Design the bulkhead that stands across a drone's inner frame behind the battery. With x from the centre plane and z from the ground, in mm, it stands on a floor at z 99 between side plates whose inner faces are at x ±60. Each plate is 3 thick and has a slot of 20.3 x 3.3 centred at z 135. A plate with its underside at z 204 and its top at z 208 lies on it, with a slot of 14.3 x 3.3 on the centre plane. It holds the battery's socket, 26 x 13 at z 170, by two M3 screws 37 apart. A switch lead passes through near the top, and cooling air must get past. Under the floor, the landing skid's mount has its side walls near x ±19; they push up with 350 N together in a touchdown at 1 m/s, and with up to 740 N while a harder one bends the skid for good, which starts at 490 N. We need 100 a year.

The skid's load lies in the plane of the sheet. The battery's plug pushes and pulls across it, but only by hand, and floor, side plates and top plate hold the sheet on all four sides. So a flat piece of 3 mm plywood does the job, laser-cut with its joints in the outline. Tabs 20 high at z 135 fill the side plates' slots, and a tenon 14 wide enters the plate on top and ends 0.3 below its upper face.

Three windows, 46 high, let air through and save weight. Their spacing leaves a strut 8 wide from x 15 to 23 on each side, right over the skid mount's walls. The skid is a flat leaf, which yields right through at 1.5 times the load where it starts to: 1.5 x 490 N, or 740 N. If the struts took all of that, each would carry 370 N on 24 mm², 15 MPa, and each tab 370 N on 60 mm², 6 MPa in shear. Plywood bears both.

The socket's opening has 0.3 play, with 3.4 mm screw holes beside it. A 10 mm eye at z 191 takes the switch lead. Above z 160 the sides slope in to the width of the top plate.

The part in CadQuery (millimetres):

```python
"""Former. Flat: y is the drone's z. It carries the battery's socket and the bridge plate, and stands with a strut over each side wall of the skid's tower."""

import cadquery as cq

PLAY = 0.3
PLY = 3
M3_CLEAR = 3.4
CUP_Z = 208
FLOOR_Z = 96
DECK_Z = FLOOR_Z + PLY
PLATE_X = 60  # inner face of the side plates
TAB = 20
FORMER_SHOULDER = 160
FORMER_TAB_Z = 135
FORMER_TENON = 14
FORMER_EYE_Z = 191
FIREWALL_T = 4
BRIDGE_W = 30
BRIDGE_Z = CUP_Z - FIREWALL_T
QS8 = (26, 13)
QS8_Z = 170
QS8_SCREWS = 37
TOWER = (40, 44)


def both_sides(half):
    """A plan outline from its port half."""
    return [*half, *((-x, y) for x, y in reversed(half))]


def rounded(points, width, height, radius):
    """Rounded rectangular cutters, one on each point."""
    return cq.Workplane("XY").pushPoints(points).rect(width, height).extrude(PLY).edges("|Z").fillet(radius)


former = (
    cq.Workplane("XY")
    .polyline(both_sides([(PLATE_X, DECK_Z), (PLATE_X, FORMER_SHOULDER), (BRIDGE_W / 2, BRIDGE_Z), (FORMER_TENON / 2, BRIDGE_Z), (FORMER_TENON / 2, CUP_Z - PLAY)]))
    .close()
    .extrude(PLY)
    .moveTo(0, FORMER_TAB_Z)
    .rect(2 * (PLATE_X + PLY), TAB)
    .extrude(PLY)
    .cut(rounded([(0, QS8_Z)], QS8[0] + PLAY, QS8[1] + PLAY, 2))
    .cut(rounded([(0, 130)], TOWER[0] - 10, 46, 6))
    .cut(rounded([(-(TOWER[0] + 36) / 2, 130), ((TOWER[0] + 36) / 2, 130)], 30, 46, 6))
    .faces(">Z")
    .workplane(origin=(0, 0, 0))
    .pushPoints([(-QS8_SCREWS / 2, QS8_Z), (QS8_SCREWS / 2, QS8_Z)])
    .hole(M3_CLEAR)
    .pushPoints([(0, FORMER_EYE_Z)])
    .hole(10)
)

result = former
```
